A link must stay in the middle of a mast, on a fixed 15 mm shaft between two steel side plates. One spacer fills the room on each side of it.

- The side plate's inner face is 45 mm from the mast's middle.
- The link's bush flange, 23 mm across, ends 11 mm from the middle and needs 0.3 mm of play.
- A fixed bar's edge lies 22.7 mm from the shaft's axis.
- Sideways thrust is about 100 N, when the vehicle stands across a ramp.
- The side plates are welded, so their true distance varies from one mast to the next.
- Four a year, for dry indoor use.

Thrust is slight, so the neighbours' faces decide the sizes. The spacer is a plain ring, turned from stainless 303.

- **Length:** 45 less 11.3 gives 33.7 mm. Since the welded width varies, the ring is faced last, to the width measured on that mast.
- **Outside:** 26 mm covers the whole 23 mm flange, so the flange rubs on a full face. It stays 9.7 mm clear of the bar.
- **Bore:** 15.2 mm slides over the shaft by hand.

All four edges have 0.5 mm lead-ins, which help the shaft through and leave no burr against the bush.

The model, in build123d:

```python
"""Front spacer."""

from build123d import *

LEAD_IN = 0.5
PLAY = 0.3  # end float at each bush flange
MAST_IN = 45
SHAFT_D = 15
BUSH_FLANGE = 1
FRONT_LINK_T = 20
HEAD_IN = FRONT_LINK_T / 2 + BUSH_FLANGE + PLAY
SPACER_D = 26


def outline(corners):
    """A closed outline through corners (x, y), or (x, y, radius) where the corner is rounded."""
    if sum(a[0] * b[1] - b[0] * a[1] for a, b in zip(corners, [*corners[1:], corners[0]])) < 0:
        corners = corners[::-1]
    with BuildSketch() as shape:
        Polygon(*[c[:2] for c in corners], align=None)
        for x, y, *radius in corners:
            if radius and radius[0]:
                fillet(shape.vertices().sort_by_distance((x, y, 0))[0], radius[0])
    return shape.sketch


def ring_profile(outside, bore, length):
    """Corners (radius, z) of a turned ring with a lead-in at each edge."""
    a, b, c = bore / 2, outside / 2, LEAD_IN
    return [(a + c, 0), (b - c, 0), (b, c), (b, length - c), (b - c, length), (a + c, length), (a, length - c), (a, c)]


FRONT_SPACER_L = MAST_IN - HEAD_IN  # the spacers and the shafts' ends are faced last, to the widths measured on the weldments
SPACER_BORE = SHAFT_D + 0.2
profile = ring_profile(SPACER_D, SPACER_BORE, FRONT_SPACER_L)

with BuildPart() as part:
    revolve(Plane.XZ * outline(profile), Axis.Z)

result = part.part
```
